One of two plates that carry a switch's spring mechanism. Datum: x from the mechanism's middle, y up, z forward from the case's back.

- Inner face at x 18.7; a handle yoke swings outside it, from x 20.4.
- Cross pins with 3 mm tenons at (y, z) = (12.3, 51.5), (-33.5, 57) and (25.9, 50.2).
- A 6 mm shaft turns at (-48, 77.5).
- 3 mm shanks of riveted studs: the yoke's pivot at (-4, 50.5), standing outward, flush inside, 310 N; a knee stop at (1.5, 60.3), standing inward, flush outside.
- The plate stops two 5 mm yoke pins: one at radius 23.5 from the yoke's pivot, at 109° from +y toward +z; the other at radius 22.5, at 61.5°, arriving from the +y side.
- Housing bosses at x 27.5, z 63, y 38.5 and -56.5; 2.9 mm screws.
- The mechanism pulls with 370 N forward and 200 N toward -y, on a line that crosses z 63 at y -5, shared by both plates.
- Housing deck: z 45.6 above y -12, z 51.2 below y -18.
- Case screws stand on the deck at x 17.5, y 43.5 and -43.5; their 6.7 mm heads reach z 55.4.

Every pivot's position depends on this plate, so all its holes and edges should come from one tool. I use a progressive die and 1.5 mm P355 steel, which leaves 0.2 mm to the yoke.

Two feet, 9 mm wide, fold outward onto the bosses. The upper one takes about 54 % of its plate's 185 N forward, or 100 N. From the screw head's edge to the middle of the plate's thickness is 5.3 mm, so the foot sees 100 x 5.3 / 3.4 = 156 MPa, below the steel's 355.

The stud holes are countersunk on opposite faces, because one stud stands outward and the other inward. The pivot stud's 310 N on 3 x 1.5 mm is about 70 MPa.

The hump on the front edge does the stopping: its two flanks meet the yoke's pins at the ends of the swing, so no extra stops are needed. The rear edge follows the step in the deck, then rises over the lower case screw's head.

CAD program (CadQuery, mm):

```python
"""Right side plate."""

import math

import cadquery as cq

SPLIT = 26
DECK_LOW = 45.6
DECK_MID = 51.2
CLOSED = -10


def turned(x, y, angle):
    a = math.radians(angle)
    return cq.Vector(x * math.cos(a) - y * math.sin(a), x * math.sin(a) + y * math.cos(a))


def corner(point, radius):
    return (point.x, point.y, radius)


def heading(a, b):
    return math.degrees(math.atan2(b.y - a.y, b.x - a.x))


ROTOR = cq.Vector(0, SPLIT)
CRANK_R = 13
CRANK_ANGLE = 38
PIN_D = 5
YOKE_PIVOT, CRADLE_PIVOT, LATCH_PIVOT, TRIP_PIVOT = cq.Vector(-4, 50.5), cq.Vector(12.3, 51.5), cq.Vector(-33.5, 57), cq.Vector(-48, 77.5)
KNEE = cq.Vector(1, 52.3)
CRANK = ROTOR + turned(CRANK_R, 0, CRANK_ANGLE + CLOSED)
LEAN = 14
RESET = 31.5
CRADLE_SWING = 14
RESET_ARM, LOCK_ARM = turned(0, 23.5, 33), turned(0, 22.5, -46)
RESET_PIN, LOCK_PIN = (YOKE_PIVOT + turned(arm.x, arm.y, -LEAN) for arm in (RESET_ARM, LOCK_ARM))
NOSE, NOSE_ANGLE, TAIL_ANGLE = 5, -57, 8.5  # the lower links' slanted ends; the cradle's tail
STOP_PIN = CRADLE_PIVOT + turned(13.7, 0, TAIL_ANGLE - CRADLE_SWING)
FRAME_PINS = [CRADLE_PIVOT, LATCH_PIVOT, STOP_PIN]
SIDE_T = 1.5
BEND_R = 2
FRAME_X = 18.7
TENON_HOLE = 3.1
STUD_D = 4.5
STUD_SINK = 4.6
KNEE_STOP = KNEE + turned(NOSE + STUD_D / 2, 3.5, heading(CRANK, KNEE) + NOSE_ANGLE)  # it also kicks the knee aside in a trip
FOOT = 63
FOOT_X = 27.5
FOOT_END = 32.5
FOOT_W = 9
FEET = (38.5, -56.5)
SCREW_HOLE = 3.3
SHAFT_END_D = 6
FOOT_FOLD = FOOT + SIDE_T + BEND_R
ON_STOP, RESET_STOP = heading(YOKE_PIVOT, RESET_PIN), heading(YOKE_PIVOT, LOCK_PIN) + RESET
SIDE_PLATE = [(-10.6, DECK_LOW, 2), (31, DECK_LOW, 2), (31, 69.5, 1.4),
              (FEET[0] - FOOT_W / 2, 69.5, 1.4), (FEET[0] - FOOT_W / 2, FOOT_FOLD, 0), (FEET[0] + FOOT_W / 2, FOOT_FOLD, 0), (FEET[0] + FOOT_W / 2, 77, 3),
              (23, 77, 3), (20, 58.5, 3), (13.6, 58.5, 2), (10, 64.3, 8),
              *[corner(YOKE_PIVOT + turned(r, PIN_D / 2, RESET_STOP), 1.5) for r in (19.6, 27)],  # this hump stops the yoke at reset
              *[corner(YOKE_PIVOT + turned(r, -PIN_D / 2, ON_STOP), 1.5) for r in (27.5, 20.6)],  # and at on
              (-15.8, 67.4, 8), (-22, 60.5, 2), (-26.5, 63, 3), (-37, 72.5, 3),
              (-42, 84, 4), (FEET[1] - FOOT_W / 2, 84, 4), (FEET[1] - FOOT_W / 2, FOOT_FOLD, 0), (FEET[1] + FOOT_W / 2, FOOT_FOLD, 0),
              (FEET[1] + FOOT_W / 2, 69, 1.2), (-49.5, 69, 1.2), (-49.5, 62, 2), (-40, 58.5, 2), (-37.8, DECK_MID + 0.2, 2), (-15.8, DECK_MID + 0.2, 2)]
SIDE_HOLES = [(TRIP_PIVOT, SHAFT_END_D + 0.2), *[(p, TENON_HOLE) for p in FRAME_PINS]]


def plate(corners, holes=()):
    """A flat piece's outline, from its corners (x, y, radius) and holes (centre, diameter)."""
    points = [c[:2] for c in corners]
    outline = cq.Sketch().polygon(points + points[:1])
    for x, y, r in corners:
        if r:
            outline = outline.reset().vertices(cq.selectors.NearestToPointSelector((x, y, 0))).fillet(r)
    for centre, d in holes:
        outline = outline.reset().push([(centre.x, centre.y)]).circle(d / 2, mode="s")
    return outline.reset()


def foot(v):
    """A mounting foot at y = v, with the quarter bend that joins it to the plate."""
    outer = (BEND_R + SIDE_T) * math.sqrt(0.5)
    inner = BEND_R * math.sqrt(0.5)
    return (
        cq.Workplane("XZ", origin=(0, v, 0))
        .moveTo(FRAME_X, FOOT_FOLD)
        .threePointArc((knuckle - outer, FOOT_FOLD - outer), (knuckle, FOOT))
        .lineTo(FOOT_END, FOOT)
        .lineTo(FOOT_END, FOOT + SIDE_T)
        .lineTo(knuckle, FOOT + SIDE_T)
        .threePointArc((knuckle - inner, FOOT_FOLD - inner), (FRAME_X + SIDE_T, FOOT_FOLD))
        .close()
        .extrude(FOOT_W / 2, both=True)
    )


knuckle = FRAME_X + SIDE_T + BEND_R
side = (
    cq.Workplane("YZ", origin=(FRAME_X, 0, 0))
    .placeSketch(plate(SIDE_PLATE, SIDE_HOLES))
    .extrude(SIDE_T)
    .copyWorkplane(cq.Workplane("ZY", origin=(FRAME_X, YOKE_PIVOT.x, YOKE_PIVOT.y)))
    .cskHole(TENON_HOLE, STUD_SINK, 90, SIDE_T)
    .copyWorkplane(cq.Workplane("YZ", origin=(FRAME_X + SIDE_T, KNEE_STOP.x, KNEE_STOP.y)))
    .cskHole(TENON_HOLE, STUD_SINK, 90, SIDE_T)
)
for v in FEET:
    side = side.union(foot(v))
side = (
    side.copyWorkplane(cq.Workplane("XY", origin=(0, 0, FOOT + SIDE_T)))
    .pushPoints([(FOOT_X, v) for v in FEET])
    .hole(SCREW_HOLE)
)

result = side
```
